In a hollow robot joint, the cables run through a motor shaft that spins at 2400 rpm. A sleeve that turns slowly with the joint's output must shield them and give the gear's grease seal a surface to run on.

Heights are from the joint's mouth.
- A carrier with a 30 mm bore holds the sleeve from 10 to 28 mm, with a stop face at 28.
- The spinning shaft carries a lip seal for a 32 mm surface at 69 to 73 mm. Its bore is 34 mm from there up to 147.
- A ball bearing, 30 × 37 × 4 mm, seats at 148 mm. An encoder ring, also 30 mm in bore, follows up to 159.5.
- A board's bush hangs down to 160.8 mm.
- Inside: a central 6 mm hose, two 7 mm cables and a 4 mm cable centred at a radius of 9 mm.
- It is inserted from the bearing's end. 300 a year.

At 2400 rpm on 32 mm the seal lip rubs at 4 m/s, so the surface must be hard and smooth. The sleeve is turned from drawn C45 tube, induction hardened under the lip and ground.

The cables reach a radius of 12.5 mm, so the bore is 27 mm, with 1 mm to spare. Outside there are three steps:

- 29.96 mm from 4.5 to 28 mm, which slides into the carrier and is bonded there.
- 32 mm from there to 148 mm, for the seal. It clears the spinning shaft by 1 mm all round.
- 29.96 mm from 148 to 160 mm, for bearing and encoder ring. It ends 0.8 mm under the bush.

The shoulder at 28 mm stops on the carrier and sets the height. The one at 148 mm locates the bearing.

The seal meets the 32 mm part as the sleeve goes in. A cone 1.5 mm long opens its lip there, where a square step could fold it.

CAD program (CadQuery, mm):

```python
"""Heavy cable tube."""

import cadquery as cq

FIT = 0.04

# the joint's sizes, z from the housing's mouth toward the cap
front = 7
bearing = (52, 7)
brake_t = 18
tube_d, track_d, tube_bore = 30, 32, 27
tube_bearing = (37, 4)
back = 28
wall_z = 113

# the heights that follow from the stack
out_z = front - 2.5
can_z = wall_z + bearing[1] + 2
brake_z = can_z + brake_t
bell_z = brake_z + 8
top_z = bell_z + tube_bearing[1] + 2
tube_z = top_z + 6

TRACK_LEAD_IN = 1.5  # a cone that opens the seal's lip

r, track = (tube_d - FIT) / 2, track_d / 2
tube_profile = [
    (tube_bore / 2, out_z),
    (r, out_z),
    (r, back),
    ((r + track) / 2, back),
    (track, back + TRACK_LEAD_IN),
    (track, bell_z),
    (r, bell_z),
    (r, tube_z),
    (tube_bore / 2, tube_z),
]

# turns with the output and keeps the cables off the rotor; the grease seal runs on it where it is hardened, and ground to h8 and Ra 0.4 without lead
tube = cq.Workplane("XZ").polyline(tube_profile).close().revolve(360, (0, 0, 0), (0, 1, 0))
tube = tube.faces("<Z or >Z").edges(cq.selectors.RadiusNthSelector(0)).chamfer(0.4)
tube = tube.faces("<Z or >Z").edges(cq.selectors.RadiusNthSelector(-1)).chamfer(0.3)

result = tube
```
